- Frame and air cylinder of a small sheet-metal gripper; 1,500 a year.
- Datum: centre of rear face; x forward, y the jaws' opening direction, z along their pivot.
- Bracket: four M5 screws, 31 (y) x 24.5 (z). Two G1/8 ports on one y side.
- Piston: 24.8 mm, for a 25 mm bore; rear face travels x = 13 to 27, front face 8.5 ahead. Rod 7.94 mm, U-cup 8 x 14 x 4.
- Rear plug: 26.9 x 3.7 mm from x = 6.5, O-ring 26.5 x 1.5, spiral ring for a 27 mm bore behind it.
- Two 3 mm balls, pressed in, shut the air drillings where they open at the rear face and on top.
- Two jaws, 21.8 mm over their hubs, on an 8 mm pin at x = 92.5; they swing out at both y sides. Pin load 610 N per side.
- Two sliders: 14 mm round, 11.92 over flats, 5.7 thick, x = 64.5 to 78.5, 580 N sideways.
- Cover plates at z = ±17: M5 at x = 55.5 and 69.5, y = ±13.6.
- 7 bar, oily, light weight matters.

One piece of 6061-T6 keeps the bore, pivot and slider slots in line and the mass low. It is sawn from square bar, bored in one chucking, milled and hard anodised, since seals and sliders rub directly on it.

The plug's seal groove is 29.3 mm across, leaving 2.6 mm to the M5 mounting threads. The bore has 4.5 mm walls above and below, where 7 bar gives only 0.7 x 12.5 / 4.5 = 2 MPa.

The yoke is 22 mm wide, 0.1 mm clear of each hub, with 6 mm walls. The pin bears on them at 610 / (8 x 6) = 13 MPa. Slider slots are 12 x 29.4 mm with R3.2 corners, so the sliders' flats stay on straight flanks.

The rear port sits off centre because its 10.2 mm hole would break through the 10 mm wall beside the bore. Drillings carry its air to just ahead of the plug. The front port feeds the bore's floor.

The model, in FreeCAD:

```python
"""Body."""

import math

import FreeCAD as App
import Part
from FreeCAD import Vector

BODY_L, BODY_W, BODY_H = 101, 45, 34
NECK_D, NECK_L, NECK_CHAMFER = 48.4, 18.3, 0.8
LOBE_H, LOBE_L, LOBE_GAP, LOBE_R = 40.6, 16.3, 16, 6
YOKE_X, YOKE_GAP, YOKE_R = 50.8, 22, 3
WALL_W, WAIST_X, WAIST_R = 39.6, 53.8, 10
TAPER_X, TAPER_ANGLE, TAPER_R, NOSE_R = 84.2, 30, 3, 6
PIVOT_X, PIVOT_D = 92.5, 8
GUIDE_W, GUIDE_R, GUIDE_END_PLAY = 12, 3.2, 0.7  # slider slots in the walls; their corners stay clear of the sliders' flats
LEAD_IN = 0.3
M5 = 5
M5_PITCH = 0.8
M5_MOUTH = 5.6
MOUNT_Y, MOUNT_Z = 31, 24.5
MOUNT_THREAD, MOUNT_DRILL = 12, 14.5  # to the tap's tip; 10 of it is full thread
SCREW_X, SCREW_PITCH, SCREW_ROWS = 55.5, 14, 27.2
SPARE_X = 47  # two spare blind holes, on top only
SPARE_THREAD, SPARE_DRILL = 9, 11  # to the tap's tip; 7 of it is full thread
PORT_D = 9.73
PORT_CORE = 8.8
PORT_MOUTH = 10.7
REAR_PORT, FRONT_PORT = (26.2, 9.6), (43.1, -6.3)  # X and Z
PORT_THREAD, PORT_LEAD, PORT_DEPTH = 7.4, 1.4, 10.2  # full thread to ISO 16030, the lead of a bottoming tap, and the core hole
PASSAGE_Y, PASSAGE_Z, CROSS_X = -10.3, 13.7, 11.6
PASSAGE_D, FEED_Z, RETURN_D, RETURN_Y = 2.5, 12.6, 3.5, -8
BALL_SEAT_D = 2.95
BALL_MOUTH = 3.9
BALL_SEAT_L, CROSS_L = 3.2, 15.5
PASSAGE_L, RETURN_END = REAR_PORT[0] + 1.5, FRONT_PORT[0] + 1.5
REAR_FEED_L, FRONT_FEED_L = BODY_W / 2 + PASSAGE_Y, BODY_W / 2 + RETURN_Y
MOUTH_D, MOUTH_CHAMFER = 27, 0.5
BORE_D, ROD_D, STROKE = 25, 8, 14
SEAL_LEAD_ANGLE = 20
RELIEF_D, RELIEF_L = 25.8, 3  # keeps the piston seal off the cross drilling as it goes in
RING_X, RING_GROOVE_D, RING_GROOVE_W = 5.2, 28.4, 1.3  # groove to DIN 472 for a 27 mm bore
PLUG_T = 3.7
PLUG_BOSS_L = 2.8
PLUG_GROOVE_D = 29.3
PLUG_GROOVE_W = 2
PLUG_GROOVE_LAND = 0.9
PISTON_T = 8
PISTON_HUB_L = 0.5
CUP_D = 14
CUP_GROOVE_W = 4.5
CUP_KEEP_D = 12
CUP_KEEP_L = 1.5
PLUG_X = RING_X + RING_GROOVE_W
PLUG_GROOVE_X = PLUG_X + PLUG_GROOVE_LAND
STEP_X = PLUG_X + PLUG_T
BORE_X = STEP_X + RELIEF_L + (RELIEF_D - BORE_D) / 2 / math.tan(math.radians(SEAL_LEAD_ANGLE))
PISTON_X = STEP_X + PLUG_BOSS_L
ROD_X = PISTON_X + PISTON_T + PISTON_HUB_L
FLOOR_X = ROD_X + STROKE
CUP_X = FLOOR_X + CUP_KEEP_L
CAM_ARM = 28
SLIDER_D = 14
CAM_X = PIVOT_X - CAM_ARM
GUIDE_X, GUIDE_L = CAM_X + STROKE / 2, STROKE + SLIDER_D + 2 * GUIDE_END_PLAY
MOUNT_HOLES = [(y * MOUNT_Y / 2, z * MOUNT_Z / 2) for y, z in ((1, 1), (-1, 1), (-1, -1), (1, -1))]
WALL_HOLES = [(SCREW_X + k * SCREW_PITCH, side * SCREW_ROWS / 2) for side in (-1, 1) for k in range(3)]
SPARE_HOLES = [(SPARE_X, side * SCREW_ROWS / 2) for side in (-1, 1)]

ORIGIN = Vector(0, 0, 0)
X, Y, Z = Vector(1, 0, 0), Vector(0, 1, 0), Vector(0, 0, 1)


def near(edges, point):
    """The edge whose middle lies nearest to the point."""
    return min(edges, key=lambda edge: edge.CenterOfMass.distanceToPoint(point))


def turned(points, axis):
    """A round piece from its half section."""
    return Part.Face(Part.makePolygon(points + points[:1])).revolve(ORIGIN, axis, 360)


def rounded_box(length, width, height, radius):
    """A box centred on the origin, its edges along Z rounded."""
    box = Part.makeBox(length, width, height, Vector(-length / 2, -width / 2, -height / 2))
    return box.makeFillet(radius, [edge for edge in box.Edges if edge.BoundBox.ZLength > height / 2])


def drilled(d, depth, mouth=0, wide=0, wide_depth=0, point=118):
    """A blind hole along -Z: a 90 degree mouth, a wider length for a thread or seat, and the drill's point."""
    top = wide or d
    points = [(0, 0), (max(mouth, top) / 2, 0)]
    if mouth:
        points.append((top / 2, -(mouth - top) / 2))
    if wide:
        points += [(wide / 2, -wide_depth), (d / 2, -wide_depth)]
    points += [(d / 2, -depth), (0, -depth - d / 2 / math.tan(math.radians(point / 2)))]
    return turned([Vector(r, 0, z) for r, z in points], Z)


def body_block():
    """The body from the shoulder to the nose."""
    waist = (BODY_W - WALL_W) / 2
    waist_end = WAIST_X + math.sqrt(WAIST_R**2 - (WAIST_R - waist) ** 2)
    nose_y = WALL_W / 2 - (BODY_L - TAPER_X) * math.tan(math.radians(TAPER_ANGLE))
    half_angle = math.acos((WAIST_R - waist) / WAIST_R) / 2
    arc_middle = Vector(
        waist_end - WAIST_R * math.sin(half_angle),
        WALL_W / 2 + WAIST_R - WAIST_R * math.cos(half_angle),
        0,
    )
    start, end = Vector(WAIST_X, BODY_W / 2, 0), Vector(waist_end, WALL_W / 2, 0)
    arc = Part.Arc(start, arc_middle, end).toShape()
    sides = Part.makePolygon([
        end,
        Vector(TAPER_X, WALL_W / 2, 0),
        Vector(BODY_L, nose_y, 0),
        Vector(BODY_L, 0, 0),
        Vector(NECK_L, 0, 0),
        Vector(NECK_L, BODY_W / 2, 0),
        start,
    ])
    plan = Part.Face(Part.Wire([arc] + sides.Edges))
    half = plan.translated(Vector(0, 0, -BODY_H / 2)).extrude(Vector(0, 0, BODY_H))
    half = half.makeFillet(TAPER_R, [near(half.Edges, Vector(TAPER_X, WALL_W / 2, 0))])
    half = half.makeFillet(NOSE_R, [near(half.Edges, Vector(BODY_L, nose_y, 0))])
    return half.fuse(half.mirror(ORIGIN, Y)).removeSplitter()


mouth, bore, rod, keep = MOUTH_D / 2, BORE_D / 2, ROD_D / 2, CUP_KEEP_D / 2

# turned neck, trimmed by the side faces and the flats of its lobes
neck = turned([Vector(x, r, 0) for x, r in (
    (0, 0), (0, NECK_D / 2 - NECK_CHAMFER), (NECK_CHAMFER, NECK_D / 2), (NECK_L, NECK_D / 2), (NECK_L, 0))], X)
neck = neck.common(Part.makeBox(2 * NECK_L, BODY_W, LOBE_H, Vector(-NECK_L, -BODY_W / 2, -LOBE_H / 2)))
lobes = [
    rounded_box(2 * LOBE_L, BODY_W, 2 * LOBE_H, LOBE_R).translated(Vector(0, side * (LOBE_GAP + BODY_W) / 2, 0))
    for side in (-1, 1)
]
for z in (BODY_H / 2, -LOBE_H / 2):
    flat = Part.makeBox(2 * NECK_L, BODY_W, (LOBE_H - BODY_H) / 2, Vector(-NECK_L, -BODY_W / 2, z))
    for lobe in lobes:
        flat = flat.cut(lobe)
    neck = neck.cut(flat)

# block and yoke
body = neck.fuse(body_block()).removeSplitter()
yoke = rounded_box(2 * (BODY_L - YOKE_X), YOKE_GAP, 2 * BODY_W, YOKE_R)
body = body.cut(yoke.rotated(ORIGIN, X, 90).translated(Vector(BODY_L, 0, 0)))

# cylinder: ring groove, plug seat with its seal groove, bore, rod seal groove and rod guide
body = body.cut(turned([Vector(x, r, 0) for x, r in (
    (0, 0), (0, mouth + MOUTH_CHAMFER), (MOUTH_CHAMFER, mouth),
    (RING_X, mouth), (RING_X, RING_GROOVE_D / 2), (PLUG_X, RING_GROOVE_D / 2), (PLUG_X, mouth),
    (PLUG_GROOVE_X, mouth), (PLUG_GROOVE_X, PLUG_GROOVE_D / 2),
    (PLUG_GROOVE_X + PLUG_GROOVE_W, PLUG_GROOVE_D / 2), (PLUG_GROOVE_X + PLUG_GROOVE_W, mouth),
    (STEP_X, mouth), (STEP_X, RELIEF_D / 2), (STEP_X + RELIEF_L, RELIEF_D / 2), (BORE_X, bore),
    (FLOOR_X, bore), (FLOOR_X, keep + LEAD_IN), (FLOOR_X + LEAD_IN, keep),
    (CUP_X, keep), (CUP_X, CUP_D / 2), (CUP_X + CUP_GROOVE_W, CUP_D / 2), (CUP_X + CUP_GROOVE_W, rod),
    (YOKE_X, rod), (YOKE_X, 0))], X))

# slider slots and pivot holes
body = body.cut(rounded_box(GUIDE_L, GUIDE_W, 2 * BODY_H, GUIDE_R).translated(Vector(GUIDE_X, 0, 0)))
body = body.cut(Part.makeCylinder(PIVOT_D / 2, 2 * BODY_H, Vector(PIVOT_X, 0, -BODY_H)))
body = body.removeSplitter()
rims = [
    edge for edge in body.Edges
    if abs(abs(edge.CenterOfMass.z) - BODY_H / 2) < 0.001
    and GUIDE_X - GUIDE_L / 2 - 0.1 < edge.CenterOfMass.x < BODY_L - 1
    and abs(edge.CenterOfMass.y) < GUIDE_W / 2 + 0.1
]
body = body.makeChamfer(LEAD_IN, rims)

holes = []
# M5 holes for the cover plates; the front pair, at x = 83.5, stays free
screw = drilled(M5, BODY_H / 2, M5_MOUTH)
for x, y in WALL_HOLES:
    holes.append(screw.translated(Vector(x, y, BODY_H / 2)))
    holes.append(screw.rotated(ORIGIN, X, 180).translated(Vector(x, y, -BODY_H / 2)))
spare = drilled(M5 - M5_PITCH, SPARE_DRILL, M5_MOUTH, M5, SPARE_THREAD, 140)
holes += [spare.translated(Vector(x, y, BODY_H / 2)) for x, y in SPARE_HOLES]
# rear face: M5 mounting holes
mount = drilled(M5 - M5_PITCH, MOUNT_DRILL, M5_MOUTH, M5, MOUNT_THREAD, 140).rotated(ORIGIN, Y, -90)
holes += [mount.translated(Vector(0, y, z)) for y, z in MOUNT_HOLES]
# G1/8 ports
port = drilled(PORT_CORE, PORT_DEPTH, PORT_MOUTH, PORT_D, PORT_THREAD + PORT_LEAD, 180).rotated(ORIGIN, X, 90)
holes += [port.translated(Vector(x, -BODY_W / 2, z)) for x, z in (REAR_PORT, FRONT_PORT)]
# closing air: from the rear port back along the wall, and down into the bore ahead of the plug
rear_feed = drilled(PASSAGE_D, REAR_FEED_L).rotated(ORIGIN, X, 90)
holes.append(rear_feed.translated(Vector(REAR_PORT[0], -BODY_W / 2, FEED_Z)))
passage = drilled(PASSAGE_D, PASSAGE_L, BALL_MOUTH, BALL_SEAT_D, BALL_SEAT_L).rotated(ORIGIN, Y, -90)
holes.append(passage.translated(Vector(0, PASSAGE_Y, PASSAGE_Z)))
cross = drilled(PASSAGE_D, CROSS_L, BALL_MOUTH, BALL_SEAT_D, BALL_SEAT_L)
holes.append(cross.translated(Vector(CROSS_X, PASSAGE_Y, LOBE_H / 2)))
# opening air: from the front port through the floor of the bore
front_feed = drilled(PASSAGE_D, FRONT_FEED_L).rotated(ORIGIN, X, 90)
holes.append(front_feed.translated(Vector(FRONT_PORT[0], -BODY_W / 2, FRONT_PORT[1])))
return_hole = drilled(RETURN_D, RETURN_END - FLOOR_X).rotated(ORIGIN, Y, -90)
holes.append(return_hole.translated(Vector(FLOOR_X, RETURN_Y, FRONT_PORT[1])))

for hole in holes:
    body = body.cut(hole)

result = body.removeSplitter()
Part.show(result)
```
